- The moving iron of a solenoid with a 10 mm stroke. Datum: its own rear end, on the axis; positions are for the closed state.
- Bearing: a straight plastic bore of 6.2, ending at 20.7.
- Fixed pole: a shoulder 0.2 behind the datum. From there a nose 4.6 wide tapers at 18° included to 3.2 over 4.5, then runs straight to its tip at 9.3. A 0.2 washer lies on the tip, and the plunger lands on it. Sideways error is up to 0.125.
- Push rod: 1.8 in diameter, pressed in from the nose side, 6 deep, on a knurl of 1.85 to 1.88. A gauge sets the depth.
- Return spring: 0.3 wire; its end turn pushes forward at 28.1 and must stay on by itself.
- Host: M3 thread in the front end, 100 N pull.
- 250,000 cycles; 100,000 pieces a year.

Flux, sliding and a deep hollow all fall on one small piece. C10C steel is soft magnetically and can be cold formed with the hollow in it. The head end is then turned and the outside ground and nickel plated for the bearing.

It is 6 mm in diameter from end to end and 29.1 long, so all of it that lies in the bore serves as a bearing. The hollow follows the nose with about 0.3 a side, more than twice the sideways error, and its floor at 9.5 meets the washer.

Beyond the floor, the rod's seat is 1.8 across and 6.5 deep. The spare 0.5 keeps the rod from bottoming before the gauge is met.

The spring's groove is 0.6 wide and 5.4 across, one wire deep, so the end turn lies sunk behind a 1 mm head. The M3 thread is 5 deep, and 4.8 mm of solid steel remains between the two drilled holes.

The part in CadQuery (millimetres):

```python
"""Plunger. The moving iron: a tapered hollow with the rod's seat at the rear; spring groove and M3 hole in the head."""

import math
import cadquery as cq

M3 = 3
M3_CORE = 2.5
SHOULDER_X = 7.5                # of the pole piece; this, HEAD_X and MOUTH_X count from the rear of the solenoid's frame, 7.7 behind the plunger's own rear end, where the part is drawn from
NOSE_LENGTH = 9.5               # a cone, and a plain pilot in front of it
NOSE_TIP_D = 3.2
CONE_LENGTH = 4.5
CONE_ANGLE = 18                 # included, on nose and hollow
CONE_SLOPE = math.tan(math.radians(CONE_ANGLE / 2))
NOSE_ROOT_D = NOSE_TIP_D + 2 * CONE_LENGTH * CONE_SLOPE
CONE_GAP = 0.3                  # a side, closed; off centre in it, the plunger is pulled sideways and drags
WASHER_THICKNESS = 0.2
PLUNGER_D = 6
HEAD_X = 36.8                   # face of the head, closed
MOUTH_X = SHOULDER_X + WASHER_THICKNESS         # clear of the shoulder: one punch forms mouth and floor, one die the whole nose
PLUNGER_LENGTH = HEAD_X - MOUTH_X
MOUTH_CHAMFER = 0.1
HOLLOW = [(x, d / 2 + CONE_GAP) for x, d in ((NOSE_LENGTH, NOSE_TIP_D), (CONE_LENGTH, NOSE_TIP_D), (0, NOSE_ROOT_D))]      # (depth, radius)
HEAD_CHAMFER = 0.5
HEAD_LENGTH = 1                 # in front of the spring's groove
GROOVE_WIDTH = 0.6
GROOVE_D = 5.4                  # one wire deep: the spring's end turn springs over the head and lies sunk in it
HEAD_THREAD_DEPTH = 5
HEAD_DRILL_DEPTH = 7
HEAD_COUNTERSINK = 3.3
DRILL_POINT = 118
ROD_D = 1.8                     # for thrust only: 15 N sideways at its tip is its limit
ROD_SEAT = 6                    # pressed into the plunger, to a gauge that sets the travel
ROD_HOLE = ROD_D                # H9: the plain wire slides in it, and only the knurl is tight
ROD_HOLE_DEPTH = ROD_SEAT + 0.5         # the rod never bottoms before the gauge is met
ROD_CHAMFER = 0.2


def point_length(d):
    """Length of a twist drill's point."""
    return d / 2 / math.tan(math.radians(DRILL_POINT / 2))


def turned(points):
    """Solid of a closed (x, radius) profile, turned about the X axis."""
    return cq.Workplane("XY").polyline(points).close().revolve(360, (0, 0, 0), (1, 0, 0))


r, groove = PLUNGER_D / 2, PLUNGER_LENGTH - HEAD_LENGTH
plunger = turned([
    (0, 0), (PLUNGER_LENGTH, 0), (PLUNGER_LENGTH, r - HEAD_CHAMFER), (PLUNGER_LENGTH - HEAD_CHAMFER, r),
    (groove, r), (groove, GROOVE_D / 2), (groove - GROOVE_WIDTH, GROOVE_D / 2), (groove - GROOVE_WIDTH, r),
    (MOUTH_CHAMFER, r), (0, r - MOUTH_CHAMFER),
])
plunger = plunger.faces(">X").workplane().cskHole(M3, HEAD_COUNTERSINK, 90, depth=HEAD_THREAD_DEPTH)

floor, seat = PLUNGER_LENGTH - HEAD_DRILL_DEPTH, NOSE_LENGTH + ROD_HOLE_DEPTH
core = turned([
    (floor - point_length(M3_CORE), 0), (PLUNGER_LENGTH, 0), (PLUNGER_LENGTH, M3_CORE / 2), (floor, M3_CORE / 2),
])
# hollow for the pole's nose, and seat of the rod
hollow = turned([
    (0, 0), (seat + point_length(ROD_HOLE), 0), (seat, ROD_HOLE / 2), (NOSE_LENGTH + ROD_CHAMFER, ROD_HOLE / 2),
    (NOSE_LENGTH, ROD_HOLE / 2 + ROD_CHAMFER), *HOLLOW,
])

result = plunger.cut(core).cut(hollow)
```
